- Upright of a camera cradle. It slides in a tilt shaft's head to set the camera's height for balance, and carries the camera's wires.
- Heights from the rod's foot.
- Below: a bar 9 mm thick with a 12.1 mm hole. Its cable way, 6.5 mm high, runs across the foot.
- Middle: the shaft's head, 34 mm high with a 12.1 mm hole, centred at 58. A 2.5 mm harness enters from the shaft's 6 mm bore on one side.
- Top: a fitting slips 4 mm over the rod's end at 88; a 7.8 mm rod slides inside.
- Travel: the rod sinks up to 9 mm through the head.
- Both rods must be set to the same height by eye.
- Load: 25 N each across the rod, with up to 1.3 N m at the bar.
- 300 a year, two per cradle.

A plain tube does most of this job: 12 mm outside for the heads, 8 mm inside for harness and sliding rod. Drawn 6061-T6 tube comes in that size, so it is only faced to 88 mm, grooved and slotted. Bending at the bar is 1,300 / 136 mm³ = 10 MPa.

The harness enters through a slot 5 mm wide and 28 mm long, centred at 58 mm. That gives 11 mm each way before its end reaches the shaft's 6 mm bore, more than the 9 mm of travel.

At the foot, notches 5 mm wide and 6 mm high on both sides let the harness out into the bar's cable way, whichever way the rod's slot faces.

Eight grooves at 2.5 mm pitch, from 35 mm up, are the height scale. They are 0.25 mm deep, so the wall keeps 1.75 mm.

The scale is read at the head's lower edge, which stands at 58 - 17 = 41 mm and moves up to 50 mm as the rod sinks. The top groove ends at 53 mm, so the scale covers the whole travel. Begun at 17 mm, it would end at 35 mm, 6 mm short of the edge, which would never meet a groove. The harness slot breaks the upper four grooves, but on one side only.

CAD program (FreeCAD, mm):

```python
"""Rod."""

import FreeCAD as App
import Part
from FreeCAD import Vector

TILT_Z = 96
ROD_D = 12
ROD_BORE = 8
ROD_LENGTH = 88
ROD_SLOT = (5, 28)
ROD_NOTCH = 6
ROD_TICKS, ROD_TICK_Z, ROD_TICK_PITCH, ROD_TICK = 8, 35, 2.5, (0.5, 0.25)
BAR_Z = 38


def tube(d, bore, length, z=0):
    base = Vector(0, 0, z)
    return Part.makeCylinder(d / 2, length, base).cut(Part.makeCylinder(bore / 2, length, base))


def slot(length, width, x, z, depth):
    """Upright slot centred on (x, 0, z), cut along +x."""
    r = width / 2
    low, high = z - length / 2 + r, z + length / 2 - r
    a, b = Vector(x, r, low), Vector(x, r, high)
    c, d = Vector(x, -r, high), Vector(x, -r, low)
    outline = Part.Wire([
        Part.LineSegment(a, b).toShape(),
        Part.Arc(b, Vector(x, 0, high + r), c).toShape(),
        Part.LineSegment(c, d).toShape(),
        Part.Arc(d, Vector(x, 0, low - r), a).toShape(),
    ])
    return Part.Face(outline).extrude(Vector(depth, 0, 0))


rod = tube(ROD_D, ROD_BORE, ROD_LENGTH)
for k in range(ROD_TICKS):  # height scale, read at the lower edge of the shaft's head
    z = ROD_TICK_Z + k * ROD_TICK_PITCH
    rod = rod.cut(tube(ROD_D + 1, ROD_D - 2 * ROD_TICK[1], ROD_TICK[0], z))
# the harness enters from the shaft
rod = rod.cut(slot(ROD_SLOT[1], ROD_SLOT[0], 0, TILT_Z - BAR_Z, ROD_D))
# and leaves into the bottom bar
rod = rod.cut(slot(2 * ROD_NOTCH, ROD_SLOT[0], -ROD_D, 0, 2 * ROD_D))

result = rod.removeSplitter()
Part.show(result)
```
